- Four of these hold a hot tool's mounting plate away from a robot's aluminium tool face, so that air can pass between them.
- Tool face: M6 threads, 10 mm deep, on a 50 mm circle. The flat face runs from a 31.5 mm recess out to a 63 mm boss edge, both with 0.5 mm chamfers.
- Mounting plate: 12 mm of plastic laminate with 6.6 mm holes.
- An M6 screw passes through a 1.6 mm washer, the plate and this part. Screws come in 5 mm steps of length.
- The gap should be at least 10 mm.
- Each screw clamps with up to 5 kN.
- The tool runs at 140 °C, while the face should stay near 40 °C.
- Yearly quantity: 2,000.

The part is a plain tube under compression that should conduct little heat. Stainless 303 conducts about a tenth as well as aluminium, doesn't rust and turns easily. I part it from bar, face, chamfer and drill it, then tumble off the burrs.

The length is 13 mm. With plate and washer the stack is 26.6 mm, so a 35 mm screw enters the face by 8.4 mm of the 10 mm available.

The outside is 12 mm. On the 25 mm radius of the threads it reaches out to 31 mm, just inside the boss edge, so the whole end bears. With a 6.6 mm bore and 0.4 mm outer chamfers, 64 mm² remain in contact. At 5 kN that is 78 MPa, which laminate stands flat on its layers.

The model, in OpenSCAD:

```openscad
// Tool spacer.

$fn = 96;

CLEAR_6 = 6.6;
SPACER_D = 12;
SPACER_L = 13;
CHAMFER = 0.4;

// The half section of a round piece.
module profile() {
    polygon([
        [CLEAR_6 / 2, 0],
        [SPACER_D / 2 - CHAMFER, 0],
        [SPACER_D / 2, CHAMFER],
        [SPACER_D / 2, SPACER_L - CHAMFER],
        [SPACER_D / 2 - CHAMFER, SPACER_L],
        [CLEAR_6 / 2, SPACER_L]
    ]);
}

rotate_extrude() profile();
```
